A gear wheel that turns the hollow input of a robot's wrist reducer.

- Datum: the shoulder on the reducer's input, 56 mm across. From there a 44.06 mm journal runs back 26 mm, with a parallel key 12 x 8 x 25.
- The reducer's face lies 2 mm ahead of the datum.
- Driving pinion: module 2, 22 teeth, pressure angle 20°, axis 72 mm away, teeth from 8 to 28 mm behind the datum.
- Another wheel turns at a different speed from 30 mm on. Its own pinion starts at 28 mm, and reaches to 48 mm from this wheel's axis.
- The housing's bore is 112 mm.
- Torque 62 Nm at worst, reversing; about 1,950 rpm; in oil.
- It must run true, and isn't removed in service. Needed: 300 a year.

The axes are 72 mm apart, so with module 2 and 22 teeth on the pinion this wheel has 50. It is 104 mm over the teeth, 4 mm clear of the housing all round.

The teeth are 16 wide, from 10 to 26 mm, inside the pinion's 20. They stop 4 mm before the next wheel, and 2 mm before its pinion. Sixteen millimetres would be too short for the 25 mm key, so a 64 mm hub runs forward to the shoulder and makes the bore 26 long. It also keeps the rim 12 mm away from the reducer's face.

The key carries the torque: 62 Nm at 22 mm radius is 2.8 kN, on 13 x 3 mm of flank, or 72 MPa. Above the keyway the hub still has 6.7 mm.

It is turned from 16MnCr5, broached, hobbed and case-hardened. The bore is ground last, so that hardening doesn't spoil its press fit, which centres the wheel.

The model, in build123d:

```python
"""Roll wheel. z runs back along its axis; the datum, the shoulder on the reducer's input, is at z = 311."""

import math
from typing import NamedTuple
from build123d import *

class Round(NamedTuple):
    """A turned shape along z: where it starts, its steps (diameter, up to z) outside and inside, and the chamfer on their edges."""
    start: float
    outer: list
    inner: list = []
    chamfer: float = 0.5

    @property
    def end(self):
        return self.outer[-1][1]


class Key(NamedTuple):
    """A DIN 6885 A parallel key, and how deep it sits in its shaft."""
    w: float
    h: float
    length: float
    sunk: float


def polar(r, angle, centre=(0, 0)):
    return centre[0] + r * math.cos(math.radians(angle)), centre[1] + r * math.sin(math.radians(angle))


def level(z):
    return Pos(0, 0, z)


TIGHT = 0.02
KEY_12 = Key(12, 8, 25, 5)
INPUT_4 = Round(246.2, [(62, 300), (56, 311), (44 + 3 * TIGHT, 337)], [(28, 337)])
SPUR_MODULE, SPUR_TEETH, SPUR_W, BACKLASH = 2, (22, 50), 16, 0.12
PINION_D, WHEEL_D = (SPUR_MODULE * (teeth + 2) for teeth in SPUR_TEETH)
TEETH_4, TEETH_5 = ((z, z + SPUR_W) for z in (321, 341))
WHEEL_4 = Round(INPUT_4.outer[1][1], [(64, TEETH_4[0]), (WHEEL_D, TEETH_4[1])], [(44, TEETH_4[1])])
CUT = Mode.SUBTRACT


def flank(shape, inside=False):
    """The (r, z) corners along the outside or the bore of a turned shape, each standing edge chamfered but those of a screw's hole deep inside."""
    steps = (shape.inner or [(0, shape.end)]) if inside else shape.outer
    way, points, z = -1 if inside else 1, [], shape.start
    for k, (d, to) in enumerate(steps):
        rises = [way * (d - steps[j][0]) / 2 * (d > 12 or not inside) if 0 <= j < len(steps) else d for j in (k - 1, k + 1)]
        first, last = (max(min(shape.chamfer, rise), 0) if d else 0 for rise in rises)
        points += [(d / 2 - way * first, z), (d / 2, z + first), (d / 2, to - last), (d / 2 - way * last, to)]
        z = to
    return [p for k, p in enumerate(points) if k == 0 or math.dist(p, points[k - 1]) > 1e-6]


def polygon(points, place=Pos()):
    return Face(Wire.make_polygon(points)).moved(place)


def half_section(shape):
    bore = flank(shape, inside=True)
    return polygon([(r, 0, z) for r, z in flank(shape) + bore[::-1]])


def revolved(corners):
    """What a half section of (radius, height) sweeps about z."""
    return Solid.revolve(polygon([(r, 0, z) for r, z in corners]), 360, Axis.Z)


def drill(*groups):
    """Drills, and taps where the holes have a thread; blind holes end in the drill's point."""
    bores = []
    for holes in groups:
        r, point = holes.drill / 2, holes.drill / 2 / math.tan(math.radians(59))
        mouth = [(holes.d / 2, 0), (holes.d / 2, -holes.thread), (r, -holes.thread)] if holes.thread else [(r, 0)]
        bore = revolved([(0, 0), *mouth, (r, -holes.depth), (0, -holes.depth - point)])
        bores += [place * bore for place in holes.places]
    add(bores, mode=CUT)


def turned(shape, grooves=(), recesses=()):
    """Revolves a turned shape, and cuts its grooves outside and its recesses in the bore."""
    revolve(half_section(shape), Axis.Z)
    for cuts, edge in ((grooves, max(d for d, _ in shape.outer)), (recesses, 0)):
        for d, z0, z1 in cuts:
            revolve(polygon([(d / 2, 0, z0), (edge, 0, z0), (edge, 0, z1), (d / 2, 0, z1)]), Axis.Z, mode=CUT)


def keyway_reach(key, d):
    return d / 2 + key.h - key.sunk + 0.3


def keyway(key, d, z0, z1):
    with Locations((0, 0, z0)):
        Box(keyway_reach(key, d), key.w, z1 - z0, align=(Align.MIN, Align.CENTER, Align.MIN), mode=CUT)


def tooth_gap(module, teeth, backlash):
    """The gap between two involute teeth of 20 degrees, about +x, with the gear's axis at the origin."""
    pitch_r, pressure = module * teeth / 2, math.radians(20)
    base, root, top = pitch_r * math.cos(pressure), pitch_r - 1.25 * module, pitch_r + 1.15 * module
    involute = lambda r: math.tan(math.acos(base / r)) - math.acos(base / r)
    half = lambda r: math.degrees((math.pi * module / 2 + backlash) / (2 * pitch_r) + involute(r) - involute(pitch_r))
    radii = [max(base, root) + (top - max(base, root)) * k / 5 for k in range(6)]
    flanks = [[Vector(polar(r, way * half(r))) for r in radii] for way in (-1, 1)]
    feet = [Vector(polar(root, way * half(base))) for way in (-1, 1)] if root < base else []
    floor = [flanks[0][0], *feet, flanks[1][0]]
    return Face(Wire([*map(Edge.make_spline, flanks), Edge.make_line(flanks[0][-1], flanks[1][-1]), *map(Edge.make_line, floor, floor[1:])]))


def cut_teeth(module, teeth, z0, z1):
    """Spur teeth, the first on +x."""
    gap = Solid.extrude(tooth_gap(module, teeth, BACKLASH).moved(level(z0)), (0, 0, z1 - z0))
    with PolarLocations(0, teeth, 180 / teeth):
        add(gap, mode=CUT)


def keyed_hub(shape, key, holes=()):
    with BuildPart() as hub:
        turned(shape)
        keyway(key, shape.inner[0][0], shape.start, shape.inner[0][1])
        drill(*holes)
    return hub.part


shape = WHEEL_4
key = KEY_12
teeth = TEETH_4

with BuildPart() as wheel:
    add(keyed_hub(shape, key))
    cut_teeth(SPUR_MODULE, SPUR_TEETH[1], *teeth)

result = wheel.part
```
